The belly of a drone's hull is thin pressed sheet, flat inside to a radius of 118, and curves up beyond that at a radius of 62. This part lies on it, stiffens it and locates the structure and equipment above. Origin at the hull's centre, x across.

- Landing gear: eight M4 studs pass through at x = ±84, y = ±39 and ±77. Each pair brings about 250 N in a hard level landing.
- Two upright rails stand on it. Their feet cover x = 77 to 89 on each side, y = -85 to 85.
- Six upright webs, 1 mm thick, stand every 60° from the x axis. They rest on this part from radius 91, reach down past it from radius 104, and must be located sideways.
- A circuit board needs four supports at x, y = ±37.
- Two speed controllers, 58 x 26, lie at (-4, 95) and (4, -95), and lose their heat through the belly.
- Leave the belly bare for a 36 mm vent at the centre, 14 x 20 sensors at (-6.5, 70) and (6.5, -70), and 20 x 36 radios at (58, -62) and (-58, 62).

Mass counts. 300 a year.

I cut it from 1 mm 5052-H32 by laser and drill it. It is bonded flat to the belly, so sheet and skin work together and heat passes straight through.

The outline is a disc of radius 121, trimmed to 182 x 220. Its rim runs 3 mm past the belly's flat, where the skin has risen 0.07 mm; the glue line, 0.1 thick, takes that up. A tongue on each side reaches out to x = 112 for the webs on that axis. Six slots, 1.2 wide and open outward, begin at radius 103.9 and hold the webs upright.

Three windows, 144 wide, take away what isn't needed and bare the belly for vent, sensors and radios. What remains has a job. The side bands, from x = 72 to 91, carry rail feet and studs. Two cross strips, 12 wide, run under the board's supports, with 4.2 holes for clinched standoffs. The end lands, from y = 81 to 110, carry the speed controllers across their full 26 mm.

The eight stud holes are 4.2, close enough for the studs to locate the floor while the glue sets.

The part in FreeCAD (millimetres):

```python
"""Floor. Bonded flat in the belly, where the gear's studs locate it. x and y are the hull's; z = 0 is the underside."""

import FreeCAD as App
import Part
from FreeCAD import Vector

ARM_ANGLES = [60 * k for k in range(6)]
HOOP_Y = 58
GEAR_X = 84
STUD_PITCH = 38
STUD_D = 4
GEAR_SEATS = [(sx * GEAR_X, sy * HOOP_Y) for sx in (1, -1) for sy in (-1, 1)]
GEAR_STUDS = [(x, y + side * STUD_PITCH / 2) for x, y in GEAR_SEATS for side in (-1, 1)]
SHEET_T = 1
SLOT_PLAY = 0.2
CLINCH_HOLE = 4.2
FLOOR_R = 121
FLOOR_HALF = 110
FLOOR_WINDOW, FLOOR_STRIP, FLOOR_TONGUE = (144, 162), 12, (112, 14)
LEDGE_BAY = (180, 160, 25)
RAIL_X = LEDGE_BAY[0] / 2
WEB_HEEL = 104
BOARD_PITCH = 74
BOARD_HOLES = [(sx * BOARD_PITCH / 2, sy * BOARD_PITCH / 2) for sy in (-1, 1) for sx in (-1, 1)]


def centred_plate(dx, dy, radius=0, y=0):
    plate = Part.makeBox(dx, dy, SHEET_T, Vector(-dx / 2, y - dy / 2, 0))
    if radius:
        plate = plate.makeFillet(radius, [e for e in plate.Edges if e.BoundBox.ZLength > SHEET_T / 2])
    return plate


width, length = FLOOR_WINDOW
middle, end = BOARD_PITCH - FLOOR_STRIP, (length - BOARD_PITCH - FLOOR_STRIP) / 2

floor = Part.makeCylinder(FLOOR_R, SHEET_T)
floor = floor.common(centred_plate(2 * (RAIL_X + SHEET_T), 2 * FLOOR_HALF))
floor = floor.fuse(centred_plate(2 * FLOOR_TONGUE[0], FLOOR_TONGUE[1], 2)).removeSplitter()

cuts = [centred_plate(width, middle, 8)]
for side in (-1, 1):
    cuts.append(centred_plate(width, end, 5, side * (length - end) / 2))

slot_length, slot_width = 2 * (FLOOR_R - WEB_HEEL) + SLOT_PLAY, SHEET_T + SLOT_PLAY
slot = Part.makeBox(slot_length, slot_width, SHEET_T, Vector(FLOOR_R - slot_length / 2, -slot_width / 2, 0))
for angle in ARM_ANGLES:
    cuts.append(slot.rotated(Vector(0, 0, 0), Vector(0, 0, 1), angle))

for x, y in GEAR_STUDS:
    cuts.append(Part.makeCylinder(STUD_D / 2 + 0.1, SHEET_T, Vector(x, y, 0)))
for x, y in BOARD_HOLES:
    cuts.append(Part.makeCylinder(CLINCH_HOLE / 2, SHEET_T, Vector(x, y, 0)))

result = floor.cut(cuts).removeSplitter()
Part.show(result)
```
